A filled tank rides in a robot that is sometimes taken by van. This part lies across the tank's top and holds it down.

Datum: middle of the tank's top; x across, y rearward.
- Two upright M5 rods at x ±110, y −22, with nuts on top.
- The tank's top is flat over x ±78.
- A 25 mm hose leaves the top at (−54, −49), and a filler flange of 64 mm diameter at (0, 58). Both must stay clear.
- Upward load: 9 kg at 3 g, 265 N.
- The tower's covers leave x ±135.
- Splashes of disinfectant.
- 150 a year.

The bar spans 220 mm between the rods and is loaded in between. With 265 N spread over the tank's flat top, the moment in the middle is 265 / 2 × (110 − 39) = 9,400 N mm.

Hose and filler leave a gap from y −36.5 to 26. A flat bar 24 wide, centred on the rods, keeps 2.5 mm from the hose. At 6 mm thick its section modulus is 24 × 6² / 6 = 144 mm³, so the stress is 65 MPa, about a quarter of the yield of aluminium 6061-T6.

It is 244 mm long, with 5.5 mm holes for the rods. A flat part needs only laser cutting. The corners have a 6 mm radius; tumbling takes off the burrs that could cut the tank.

The model, in FreeCAD:

```python
"""Tank bar. The origin lies on the tank's top midway between the rods, at y = -22 from the datum."""

import FreeCAD as App
import Part
from FreeCAD import Vector

SIDES = (1, -1)


def pairs(*points):
    """Each point, and its mirror image across x = 0."""
    return [(side * x, y) for x, y in points for side in SIDES]


CLEAR = {3: 3.4, 4: 4.5, 5: 5.5, 6: 6.6, 8: 9}
PLATE = 6  # aluminium plates
TIE_X = 110
TANK_BAR = (244, 24)

w, h = TANK_BAR
part = Part.makeBox(w, h, PLATE, Vector(-w / 2, -h / 2, 0))
corners = [e for e in part.Edges if e.BoundBox.ZLength > PLATE / 2]
part = part.makeFillet(6, corners)

for x, y in pairs((TIE_X, 0)):
    part = part.cut(Part.makeCylinder(CLEAR[5] / 2, PLATE, Vector(x, y, 0)))

result = part
Part.show(result)
```
